- Carries two linear guides for a gripper's fingers. Depths from its front face; x along travel, y across, from the centre.
- Guides: 73 x 11 x 12 mm, flush with the front, inner faces at y = ±9.5; M4 screws at (±28, ±16). One guide must be pushed inward with about 300 N, level with rollers 7.5 mm deep, then locked.
- Fingers between them reach 11.7 mm deep. On each, a 7 mm roller passes rearward, 9.5 to 18.5 mm from centre.
- Cam behind: 50 mm across, its front 14.5 mm deep; the head of its centre bolt, 9.4 mm across, stands 2.2 mm ahead of that.
- Body behind, 73 x 54 mm with its corners cut to an 80 mm circle, meets it 17 mm deep: M3 screws from the rear at (±23, ±17.5), 3 mm dowels at (±22, -23).
- Each finger applies 4.3 N m of tilt and 1.7 N m of twist.
- Factory air; 1,000 a year.

The guides need stiff backing on both sides, so the holder is a channel milled from a 303 stainless block and passivated. It needs no hardening, as the guides carry the rolling contact.

The channel is 12 mm deep and 41.2 mm wide, 0.2 mm more than the guides need, which is the room for adjustment. Two M4 set screws go through the 6.3 mm wall 7 mm from the front, half a millimetre off the rollers' level, so they push the guide without tipping it.

The floor is 5 mm thick and takes the M4 threads outside the cam's 51 mm pocket. Between the guides it is relieved by 0.5 mm, which leaves the fingers 0.8 mm clear. A 10 mm wide window lets the rollers through with 1.5 mm each side, and clears the head of the cam's bolt by 0.3 mm each side. One dowel has a round hole and the other a slot, so their spacing cannot bind. The long front edges are chamfered.

CAD program (build123d, mm):

```python
"""Guide holder. A channel that backs both guides from outside and takes their screws; z = 0 is its front.
Names ending in _S are distances behind the fingers' front face, which lies 2 mm ahead of the holder's."""

from math import radians, tan
from build123d import *

GUIDE_S = 2
FLOOR_S = 14
BLOCK_S = 19
LEAD_IN = 0.3
EDGE_BREAK = 0.2
DRILL_POINT = 118
REAM_STOCK, REAM_ROOM = 0.2, 0.5
PIN_OPEN = 18.5
BLOCK_L = 73
BLOCK_W = 54
BLOCK_D = 80
DOWEL_D, DOWEL_L, DOWEL_FIT = 3, 10, 0.02  # ISO 2338 m6; reamed under in the body behind, over in this holder
DOWEL_SLOT_L = 4  # a dowel that only clocks stands in a slot
CAM_D = 50
CAM_S = 16.5
CAM_ROOM = 0.5
POCKET_D = CAM_D + 2 * CAM_ROOM
HOLDER_T, HOLDER_CHAMFER, HOLDER_CHAMFER_ANGLE = BLOCK_S - GUIDE_S, 4, 30
GUIDE_W, GUIDE_T, GUIDE_Y, PRELOAD_ROOM = 11, FLOOR_S - GUIDE_S, 9.5, 0.2
GUIDE_SCREW_X = 28
GUIDE_SCREW_Y = 16
FLOOR_RELIEF = 0.5
HOLDER_SCREW_X = 23
HOLDER_SCREW_Y = 17.5
WINDOW_W = 10
SET_SCREW_X = 22.5
SET_SCREW_S = 9
DOWEL_X, DOWEL_Y = 22, -23
GUIDE_SCREWS = [(i * GUIDE_SCREW_X, j * GUIDE_SCREW_Y) for i, j in ((-1, -1), (1, -1), (1, 1), (-1, 1))]
HOLDER_SCREWS = [(i * HOLDER_SCREW_X, j * HOLDER_SCREW_Y) for i in (-1, 1) for j in (-1, 1)]
HOLDER_DOWELS = [(side * DOWEL_X, DOWEL_Y) for side in (-1, 1)]


def half_section(points):
    """The half section of a turned shape, from (radius, z) corners."""
    with BuildSketch(Plane.XZ) as section:
        Polygon(*points, align=None)
    return section.sketch


def drilled_hole(d, depth, pilot_d, pilot_depth, chamfer=LEAD_IN, pointed=True):
    """A tapped or reamed blind hole below z = 0: countersunk mouth, full size to depth, then what the drill leaves."""
    point = pilot_d / 2 / tan(radians(DRILL_POINT / 2)) if pointed else 0
    with BuildPart() as hole:
        revolve(half_section([(0, 0), (d / 2 + chamfer, 0), (d / 2, -chamfer), (d / 2, -depth), (pilot_d / 2, -depth),
                              (pilot_d / 2, -pilot_depth), (0, -pilot_depth - point)]), Axis.Z)
    return hole.part


def reamed(d, depth, chamfer=LEAD_IN, pointed=True, over=0):
    return drilled_hole(d + over, depth, d - REAM_STOCK, depth + REAM_ROOM, chamfer, pointed)


def countersink(d, chamfer=LEAD_IN):
    """The 90 degree mouth of a through hole, below z = 0."""
    with BuildPart() as mouth:
        revolve(half_section([(0, 0), (d / 2 + chamfer, 0), (0, -d / 2 - chamfer)]), Axis.Z)
    return mouth.part


def from_below(points, z=0):
    return [Location((x, y, z), (180, 0, 0)) for x, y in points]


def from_above(points, z):
    return [Location((x, y, z)) for x, y in points]


def block_outline():
    with BuildSketch() as outline:
        Rectangle(BLOCK_L, BLOCK_W)
        Circle(BLOCK_D / 2, mode=Mode.INTERSECT)
    return outline.sketch


def dowel_slot():
    """It fits a dowel across and leaves it free along X."""
    with BuildSketch() as slot:
        SlotOverall(DOWEL_SLOT_L, DOWEL_D + DOWEL_FIT)
    return slot.sketch


wall, rise = GUIDE_Y + GUIDE_W, HOLDER_CHAMFER * tan(radians(HOLDER_CHAMFER_ANGLE))
with BuildPart() as holder:
    extrude(block_outline(), HOLDER_T)
    chamfer(holder.edges().group_by(Axis.Z)[-1], EDGE_BREAK)
    with BuildSketch(Plane.YZ):
        with Locations((-wall, 0)):
            Rectangle(2 * wall + PRELOAD_ROOM, GUIDE_T, align=Align.MIN)
        Rectangle(2 * GUIDE_Y, GUIDE_T + FLOOR_RELIEF, align=(Align.CENTER, Align.MIN))
        for side in (-1, 1):
            Polygon(*[(side * (BLOCK_W / 2 - HOLDER_CHAMFER), 0), (side * BLOCK_W / 2, 0), (side * BLOCK_W / 2, rise)][::side], align=None)
    extrude(amount=BLOCK_L, both=True, mode=Mode.SUBTRACT)
    with Locations((0, 0, HOLDER_T)):
        Hole(POCKET_D / 2, BLOCK_S - CAM_S + CAM_ROOM)
    with BuildSketch():
        SlotCenterToCenter(2 * PIN_OPEN, WINDOW_W)
    extrude(amount=HOLDER_T, mode=Mode.SUBTRACT)
    for screws, thread in ((GUIDE_SCREWS, 4), (HOLDER_SCREWS, 3)):
        with Locations(*screws):
            Hole(thread / 2)
        with Locations(*from_above(screws, HOLDER_T), *from_below(screws, GUIDE_T)):
            add(countersink(thread), mode=Mode.SUBTRACT)
    with Locations((*HOLDER_DOWELS[0], HOLDER_T)):
        add(reamed(DOWEL_D, DOWEL_L / 2 + REAM_ROOM, pointed=False, over=DOWEL_FIT), mode=Mode.SUBTRACT)
    with BuildSketch(Plane.XY.offset(HOLDER_T)):
        with Locations(HOLDER_DOWELS[1]):
            add(dowel_slot())
    extrude(amount=-DOWEL_L / 2 - REAM_ROOM, mode=Mode.SUBTRACT)
    with Locations(*[Location((side * SET_SCREW_X, BLOCK_W / 2, SET_SCREW_S - GUIDE_S), (-90, 0, 0)) for side in (-1, 1)]):
        CounterSinkHole(2, 2 + LEAD_IN, BLOCK_W / 2, 90)

result = holder.part
```
